One hand-tightened part locks the fence of a tile saw, at the front where the user stands. It turns on an M6 stud that points at the user and stands 8.7 mm out of an 18 mm steel washer when the clamp closes. We count on 1.5 Nm by hand, which pulls about 1,250 N on the stud. Tiles are fed past just above: their underside is 15 mm higher than the stud's axis, and they come as close as 16 mm to the side of it. The part must never touch them, whichever way it's turned. Hands and part are wet and gritty. 20,000 a year.

The tile's lower corner passes √(16² + 15²) = 21.9 mm from the axis, so any knob must stay inside that radius. I make it round, 40 mm across, which clears the tile in every position. At 1.5 Nm the fingers press with 1.5/0.04 = 38 N on each side, and six scallops in the rim give them a hold.

It's PA6-GF30, moulded round a brass M6 insert 10 mm long; the stud fills 8.7 mm of it. The bore runs on to 17.5 mm, so the stud can't bottom.

The hub is about 14 mm across at the washer, so 1,250 N gives roughly 10 MPa there. It stands out 9 mm behind the grip, which keeps the fingers clear of the clamp. The grip is hollow from behind, which leaves about 2.5 mm of wall at the scallops, and a 3.5 mm cap closes the front.

The part in OpenSCAD (millimetres):

```openscad
// Fence knob.

$fn = 96;

DRAFT = 1;
RIB_DRAFT = 0.5;
KNOB_D = 40;
KNOB_Z = 17.5;
KNOB_INSERT = [6, 7, 10];  // thread, d, length

eps = 0.01;

// A round post between two levels; it narrows from start to end by the draft.
module post(d, start, end, draft = DRAFT) {
    h = abs(end - start);
    r_start = d / 2;
    r_end = r_start - h * tan(draft);
    translate([0, 0, min(start, end)])
        cylinder(h = h,
                 r1 = start < end ? r_start : r_end,
                 r2 = start < end ? r_end : r_start);
}

// Room for a moulded-in brass insert, and for the bolt's tip beyond it.
module insert_room(thread, d, length, depth) {
    post(d, -eps, length, 0);
    post(thread, length - eps, depth, RIB_DRAFT);
}

r = KNOB_D / 2;

// Drafted skirt with six finger dents, open in the middle.
module grip() {
    difference() {
        post(2 * (r - 0.5), KNOB_Z, 9);
        for (a = [0:60:300])
            rotate(a)
                translate([r + 7.5, 0, 0])
                    post(20, KNOB_Z + eps, 9 - eps, -DRAFT);
        post(KNOB_D - 10, 9 - eps, KNOB_Z + eps);
    }
}

// Drafted disc with a rounded top edge.
module cap(h = 3.5, fillet = 2, steps = 24) {
    cz = h - fillet;
    cx = r - cz * tan(DRAFT) - fillet / cos(DRAFT);
    translate([0, 0, KNOB_Z])
        rotate_extrude()
            polygon(concat(
                [[0, 0], [r, 0]],
                [for (i = [0:steps])
                    let (a = DRAFT + (90 - DRAFT) * i / steps)
                    [cx + fillet * cos(a), cz + fillet * sin(a)]],
                [[0, h]]
            ));
}

module knob() {
    difference() {
        union() {
            grip();
            cap();
            post(14.5, KNOB_Z, 0);
        }
        insert_room(KNOB_INSERT[0], KNOB_INSERT[1], KNOB_INSERT[2], KNOB_Z);
    }
}

knob();
```
